The toy's drive pods need an outer cover that looks like the side of a track. Measure x from the pod's middle, y from the floor and z outward from the pod's inner face, in mm.

The tub ends at z 19.5 with a 1.8 wall. Its outline, alike at both ends, has corners at (±61, 3), (±71.3, 16), (±65.5, 27.3) and (±54.5, 42.5), with radii of 6, 7, 30 and 8. Screws of 2.2 mm come from the inner face at (±50.5, 36) and (0, 9.5), through pads that end at z 3.6. A 32 mm tyre turns about (44, 16) and reaches z 18.4, its hub z 19.1. A 16 mm idler turns about (-58, 8), and its pin reaches z 19.2. In the opposite pod both are mirrored in x.

A coloured strip behind the cover must show five leaning marks, 9 x 8 at 17 pitch, at y 24.2. Their tops lie 6.7 further toward +x than their feet, and they stand 1.6 proud of the strip, into the cover. It has two 2.4 holes at x ±25.5 for gluing. Stay within z 30. We need 200,000 a year, for left and right pods together.

Left and right pods are mirror images, but the outline is the same at both ends. A cover that is symmetrical apart from its marks therefore fits both, and one ABS mould makes all 200,000. The price is that the marks lean forward on one side and backward on the other.

The face lies at z 26.5 with a 1.8 mm wall, and bevels lead back to the seam. A 1.7 mm lip enters the tub with 0.15 mm of room. It is cut away low down at both ends, since the tyre turns at one and the idler at the other.

Three long bosses reach down to the pads at z 3.6, so the screws enter from the hidden inner face and the visible face stays clean. Five windows, 0.15 mm larger all round than the marks, show the strip. Two 2.34 mm pegs between them locate it for gluing. A grooved panel and a crease at each upper corner finish the face.

The model, in CadQuery:

```python
"""Pod cover. The same cover serves both sides, so its marks lean forward on the right and backward on the left."""

from math import radians, sin, tan
import cadquery as cq

LEAST_DRAFT = 0.6
GLUE_GAP = 0.06
SMALL = dict(pilot=1.7, boss=4.8)  # the cover's tapping screws
POD_HALF = [(61, 3, 6), (71.3, 16, 7), (65.5, 27.3, 30), (54.5, 42.5, 8)]  # corners of the side view, with their radii
POD_WALL, POD_SEAM, POD_FACE = 1.8, 19.5, 26.5
POD_BEVELS = [(POD_SEAM, 0, 0), (POD_SEAM + 1, 0.05, 0), (24.7, 3.8, 2.5), (POD_FACE, 9, 6.5)]  # z, drawn in all round, and further at the ends
POD_PANEL, PANEL_GROOVE = [(53.6, 12.6, 2.5), (45, 33.4, 2.5)], 0.7
POD_CREASE, CREASE_DEEP = [(37, 40.2, 0), (51.4, 39.8, 7), (57.4, 29.5, 0), (49.8, 37.4, 9)], 0.6  # a crescent at each upper corner of the cover
MARK_W, MARK_H, MARK_SKEW, MARK_PITCH, MARK_Y = 9, 8, 6.7, 17, 24.2
MARK_PEGS = [(s * 1.5 * MARK_PITCH, MARK_Y) for s in (-1, 1)]
PEG_D = 2.4
COVER_SCREWS = [(-50.5, 36), (50.5, 36), (0, 9.5)]
COVER_FOOT = 3.6


def slope(angle):
    return tan(radians(angle))


def outline(corners, z, inset=0, least=0.2):
    """The wire of a polygon (x, y, corner radius) at height z, drawn in by inset."""
    points = [cq.Vector(x, y, z) for x, y, _ in corners]
    hand = sum(a.cross(b).z for a, b in zip(points, points[1:] + points[:1]))
    bends = []
    for k, here in enumerate(points):
        back, on = (points[k - 1] - here).normalized(), (points[(k + 1) % len(points)] - here).normalized()
        half, inward = back.getAngle(on) / 2, (back + on).normalized()
        moved = inset if on.cross(back).z * hand > 0 else -inset
        tip, r = here + inward * (moved / sin(half)), corners[k][2] and max(corners[k][2] - moved, least)
        bends.append((tip + back * (r / tan(half)), tip + inward * (r / sin(half) - r), tip + on * (r / tan(half)), r))
    edges = []
    for (start, middle, end, r), following in zip(bends, bends[1:] + bends[:1]):
        if r:
            edges.append(cq.Edge.makeThreePointArc(start, middle, end))
        if (following[0] - end).Length > 1e-5:
            edges.append(cq.Edge.makeLine(end, following[0]))
    return cq.Wire.assembleEdges(edges)


def pad(corners, z0, z1, draft=0, inset=0):
    """Extrudes an outline from z0 to z1. It narrows on its way by the draft; a negative draft widens it."""
    start = outline(corners, z0, inset)
    if not draft:
        return cq.Workplane(obj=cq.Solid.extrudeLinear(start, [], cq.Vector(0, 0, z1 - z0)))
    end = outline(corners, z1, inset + abs(z1 - z0) * slope(draft))
    return cq.Workplane(obj=cq.Solid.makeLoft([start, end], True))


def turned(steps, at):
    """Revolves a profile of (diameter, z), once at each place."""
    profile = [(0, steps[0][1]), *((d / 2, z) for d, z in steps), (0, steps[-1][1])]
    solid = cq.Workplane("XZ").polyline(profile).close().revolve(360, (0, 0, 0), (0, 1, 0)).val()
    return cq.Workplane("XY").pushPoints(at).eachpoint(lambda place: solid.moved(place))


def boss(at, d, z0, z1):
    """Bosses that are d across at their free end z1, and thicker at z0."""
    return turned([(d + 2 * abs(z1 - z0) * slope(LEAST_DRAFT), z0), (d, z1)], at)


def bore(at, d, mouth, floor):
    """Drafted holes with a lead-in, d across at their floor."""
    lead, wide = 0.3 if floor > mouth else -0.3, d + 2 * abs(floor - mouth) * slope(LEAST_DRAFT)
    return turned([(wide + 0.6, mouth), (wide, mouth + lead), (d, floor)], at)


def pilot(at, screw, mouth, floor):
    """Drafted holes for tapping screws; they have the pilot's size 4 mm in."""
    return bore(at, screw["pilot"] - 2 * (abs(floor - mouth) - 4) * slope(LEAST_DRAFT), mouth, floor)


def peg(at, d, root, tip, point=0.3):
    lead = point if tip > root else -point
    return turned([(d, root), (d, tip - lead), (d - 2 * point, tip)], at)


def pod_profile(shorter=0):
    return [(x - shorter, y, r) for x, y, r in POD_HALF] + [(shorter - x, y, r) for x, y, r in POD_HALF[::-1]]


def pod_loft(rows):
    wires = [outline(pod_profile(shorter), z, inset, least=1.5) for z, inset, shorter in rows]
    return cq.Workplane(obj=cq.Solid.makeLoft(wires, True))


def marks():
    for k in range(-2, 3):
        yield [(k * MARK_PITCH + (dx * MARK_W + dy * MARK_SKEW) / 2, MARK_Y + dy * MARK_H / 2, 0.4) for dx, dy in ((-1, -1), (1, -1), (1, 1), (-1, 1))]


inside, lip_z = POD_FACE - POD_WALL, POD_SEAM - 1.7
_, inset, shorter = POD_BEVELS[-1]
panel = POD_PANEL + [(-x, y, r) for x, y, r in POD_PANEL[::-1]]

cover = pod_loft(POD_BEVELS).union(pad(pod_profile(), POD_SEAM, lip_z, 2, inset=POD_WALL + 0.15))

# the panel, with a groove round it
cover = cover.cut(pad(panel, POD_FACE - PANEL_GROOVE, POD_FACE + 0.1, -5))
cover = cover.union(pad(panel, POD_FACE - PANEL_GROOVE, POD_FACE, 5, inset=PANEL_GROOVE))

lowered = pod_loft([(z - CREASE_DEEP, *drawn_in) for z, *drawn_in in POD_BEVELS])
for end in (-1, 1):
    crease = pad([(end * x, y, r) for x, y, r in POD_CREASE], POD_SEAM + 1, POD_FACE)
    cover = cover.cut(crease.cut(lowered))

cavity = pod_loft([(lip_z, 2.95, 0), (20.6, 3.05, 0.3), (23.2, 5, 2.5), (inside, inset + 0.2, shorter)])
cover = cover.cut(cavity.cut(boss(COVER_SCREWS, SMALL["boss"], POD_FACE, COVER_FOOT)))
cover = cover.union(boss(COVER_SCREWS, SMALL["boss"], lip_z, COVER_FOOT))
cover = cover.cut(pilot(COVER_SCREWS, SMALL, COVER_FOOT, 21.5))

# the lip leaves room for the wheels
cover = cover.cut(
    cq.Workplane("XY", origin=(0, 0, lip_z))
    .pushPoints([(side * (30 + 75) / 2, 27 / 2) for side in (-1, 1)])
    .rect(75 - 30, 27)
    .extrude(POD_SEAM - lip_z)
)

for mark in marks():
    cover = cover.cut(pad(mark, inside, POD_FACE, inset=-0.15))
cover = cover.union(peg(MARK_PEGS, PEG_D - GLUE_GAP, inside, inside - 2.5))

result = cover
```
